The front of a 4.2 kg floor robot rests on one trailing caster. Please design the body that joins its roller to its swivel.

Measure from the swivel axis at floor level, in mm. The roller is 26 in diameter at its crown, 11.2 in radius at its ends and 23 wide. It turns on a 3 × 30 steel dowel that lies across, 9.5 behind the swivel and 13 up. A 4 mm steel stem comes down on the swivel axis. It is knurled over its last 6 and ends 27.1 up. Everything swivels endlessly in a round well of 24.5 radius, whose flat roof at 33.5 takes the thrust.

When the robot comes off a threshold, its whole weight, 41 N, may land on the roller. Expect hair and damp grit. We need 200,000 a year.

The body has to hold two steel pins at right angles and still turn inside the well. I mould it in ABS as a dome with 1.8 walls. The dome is set 1.3 ahead of the swivel and reaches 22.0 from it, inside the 24.5.

The roller's pocket is 24.4 wide at its mouth, 0.7 clear on each side, with its roof 1 above the roller. It is open to the rear, where the roller stands out by 4.5 at axle height.

The axle snaps up through slots 2.5 wide into 3 mm seats. The floor's load pushes it further home, so the snap only has to carry the roller when the robot is lifted. Each seat is 3 long and backed by a rib to the dome. The dowel fills 2.8 of it: 41 N / 2 / (3 × 2.8) = 2.4 MPa.

The stem is pressed into a 3.96 bore, over 6.3 of its length. The boss round it ends at 33.45 and runs against the well's roof.

The part in FreeCAD (millimetres):

```python
"""Caster body."""

import math

import FreeCAD as App
import Part
from FreeCAD import Vector

DRAFT = 0.6
THIN_FILLET = 0.8  # in inside corners, half the wall
CASTER_WELL = 24.5
CASTER_TRAIL = 9.5
CASTER_R = 13
CASTER_WIDTH = 23
CASTER_ROOF = 33.5
STEM_D = 4
STEM_GRIP = 0.04
CASTER_AXLE = 3


def lean_in(height):
    """How far a drafted wall leans in over its height."""
    return height * math.tan(math.radians(DRAFT))


def edges_at(shape, z):
    """The edges that lie level at the height z."""
    return [e for e in shape.Edges if abs(e.CenterOfMass.z - z) < 0.001]


top, roof, centre, half = CASTER_ROOF - 2.5, 2 * CASTER_R + 1, Vector(0, -1.3, 0), CASTER_WIDTH / 2 + 0.7
nose = CASTER_TRAIL - CASTER_R - 0.7


def fork(g, z1):
    """The room round the wheel, grown by g, from z = 6 up to z1."""
    w, r, d = half + g, 38 + g, lean_in(z1 - 6)
    section = Part.makePolygon([
        Vector(-w, -10, 6),
        Vector(w, -10, 6),
        Vector(w - d, -10, z1),
        Vector(-w + d, -10, z1),
        Vector(-w, -10, 6),
    ])
    block = Part.Face(section).extrude(Vector(0, 50, 0))
    cone = Part.makeCone(r, r - d, z1 - 6, Vector(0, nose + 38, 6))
    return block.common(cone).Solids[0]


def dome(g):
    """The round body, shrunk by g, with a rounded lower edge."""
    low, high, r = 7 + g, top + g, 11 - g
    turn = math.pi / 2 - math.atan2(20.7 - 20.3, high - low)
    flat = 20.3 - g - r * math.tan(turn / 2)

    def on_arc(angle):
        return centre + Vector(0, flat + r * math.sin(angle), low + r - r * math.cos(angle))

    axis_low, axis_high = centre + Vector(0, 0, low), centre + Vector(0, 0, high)
    rim = centre + Vector(0, 20.7 - g, high)
    profile = Part.Wire([
        Part.LineSegment(axis_low, on_arc(0)).toShape(),
        Part.Arc(on_arc(0), on_arc(turn / 2), on_arc(turn)).toShape(),
        Part.LineSegment(on_arc(turn), rim).toShape(),
        Part.LineSegment(rim, axis_high).toShape(),
        Part.LineSegment(axis_high, axis_low).toShape(),
    ])
    return Part.Face(profile).revolve(centre, Vector(0, 0, 1), 360)


def axle_rib(z):
    """The outline of the ribs beside the axle at the height z."""
    d = lean_in(z - 6)
    r = THIN_FILLET + d
    cx, cy = half + 1.8 + THIN_FILLET, CASTER_TRAIL - 3.3 - THIN_FILLET
    x, y0, y1 = 20 - d, cy + r, CASTER_TRAIL + 3.3 - d
    k = r * math.sqrt(0.5)
    corners = [
        Vector(cx, y0, z),
        Vector(x, y0, z),
        Vector(x, y1, z),
        Vector(-x, y1, z),
        Vector(-x, y0, z),
        Vector(-cx, y0, z),
    ]
    right, left = Vector(cx - r, cy, z), Vector(-cx + r, cy, z)
    edges = [Part.Arc(right, Vector(cx - k, cy + k, z), corners[0]).toShape()]
    edges += [Part.LineSegment(a, b).toShape() for a, b in zip(corners, corners[1:])]
    edges.append(Part.Arc(corners[-1], Vector(-cx + k, cy + k, z), left).toShape())
    edges.append(Part.LineSegment(left, right).toShape())
    return Part.Wire(edges)


inside, fork_walls = dome(1.8), fork(1.8, CASTER_ROOF)
hollow = inside.cut(fork_walls).removeSplitter().Solids[0]

# the edges where the fork walls meet the inside of the dome
meeting = []
for edge in hollow.Edges:
    middle = Part.Vertex(edge.valueAt((edge.FirstParameter + edge.LastParameter) / 2))
    if (
        edge.CenterOfMass.z < top
        and middle.distToShape(inside.Shells[0])[0] < 0.01
        and middle.distToShape(fork_walls.Shells[0])[0] < 0.01
    ):
        meeting.append(edge)
hollow = hollow.makeFillet(THIN_FILLET, meeting)

ribs = Part.makeLoft([axle_rib(6), axle_rib(CASTER_ROOF)], True, True)
body = dome(0).cut(hollow.cut(ribs)).removeSplitter()

well = Part.makeCylinder(CASTER_WELL, CASTER_ROOF - roof - 2, Vector(0, 0, roof + 2))
body = body.cut(inside.common(well)).removeSplitter()

room = fork(0, roof)
room = room.makeFillet(THIN_FILLET, edges_at(room, roof))
body = body.cut(room).removeSplitter()

# the stem's pad, with a fillet round its foot and a sole that is sunk in the face
pad_height = CASTER_ROOF - 0.05 - roof - 2
pad = Part.makeCone(4.2, 4.2 - lean_in(pad_height), pad_height, Vector(0, 0, roof + 2))
sole = Part.makeCylinder(4.2 + THIN_FILLET + 0.1, 0.4, Vector(0, 0, roof + 2 - 0.4))
pad = pad.fuse(sole).removeSplitter().Solids[0]
pad = pad.makeFillet(THIN_FILLET, [e for e in edges_at(pad, roof + 2) if e.BoundBox.XMax < 4.5])
body = body.fuse(pad).removeSplitter()
body = body.cut(Part.makeCylinder((STEM_D - STEM_GRIP) / 2, CASTER_ROOF - roof, Vector(0, 0, roof)))

# the axle snaps into two slots
body = body.cut(Part.makeBox(30.4, 2.5, CASTER_R - 6, Vector(-15.2, CASTER_TRAIL - 1.25, 6)))
axle = Part.makeCylinder(CASTER_AXLE / 2, 30.4, Vector(-15.2, CASTER_TRAIL, CASTER_R), Vector(1, 0, 0))
body = body.cut(axle)

result = body.removeSplitter()
Part.show(result)
```
